A loom's shedding rods must attach to flat steel tongues at a place the fitter can shift and lock: on the cam levers this sets the stroke, on the heald frames the height. The tongue is 40 wide and 6 thick. With the rod's pin as datum, the tongue's near edge lies at 26 and its far edge at 66. The rod ends in a fork with a gap of 6.4 and an outer radius of 17. Its 20 pin runs in a bush 20 x 23 x 6, good for 40 MPa in motion. Neighbouring linkages repeat every 14. On a cam lever the pin load is 2.5 kN, reversing, square to the tongue's length; on a frame it is about 1 kN along the tongue. 4,800 a year.

This is an eye and a clamp in one piece, and the 14 pitch governs its thickness. I mill it from S355 flat bar.

The eye is 6 thick, so it enters the 6.4 fork, and 34 across. Beside the 23 bore the section is (34 − 23) x 6 = 66 mm², which gives 38 MPa at 2.5 kN. The bush sees 2,500 / (20 x 6) = 21 MPa.

From 20 out, clear of the fork's end, the body thickens to 13. That leaves 1 to the next linkage. A slot 6.1 x 40.1 takes the tongue and leaves walls of 3.45 on each side. The cutter leaves its ends round, at a radius of about 3, and the tongue's square edges would not enter; so after milling I broach both ends square. An M8 thread runs through the 11 of metal at the far end; its set screw presses on the tongue's edge. Loosened, the piece slides along the tongue or off it.

CAD program (OpenSCAD, mm):

```openscad
// Rider. A rod's eye that slides on a cam lever's arm or a frame's lug and is clamped there; origin on the pin.

$fn = 96;

EYE_D = 23;
EYE_R = 17;
LINK_T = 6;
// from a rider's pin
TONGUE = [26, 66];
RIDER_BODY = [20, 77];
RIDER_T = 13;
eps = 0.01;

module link() {
    rotate([90, 0, 0])
        linear_extrude(LINK_T, center = true)
            union() {
                circle(EYE_R);
                translate([0, -EYE_R])
                    square([RIDER_BODY[0] + eps, 2 * EYE_R]);
            }
}

module body() {
    translate([RIDER_BODY[0], -RIDER_T / 2, -EYE_R])
        cube([RIDER_BODY[1] - RIDER_BODY[0], RIDER_T, 2 * EYE_R]);
}

difference() {
    union() {
        link();
        body();
    }

    // pin's eye
    rotate([90, 0, 0])
        cylinder(d = EYE_D, h = LINK_T + 2 * eps, center = true);

    // slot for the tongue
    translate([TONGUE[0], -LINK_T / 2 - 0.05, -EYE_R - eps])
        cube([TONGUE[1] + 0.1 - TONGUE[0], LINK_T + 0.1, 2 * EYE_R + 2 * eps]);

    // clamp screw's hole
    translate([TONGUE[1], 0, 0])
        rotate([0, 90, 0])
            cylinder(d = 8, h = RIDER_BODY[1] - TONGUE[1] + eps);
}
```
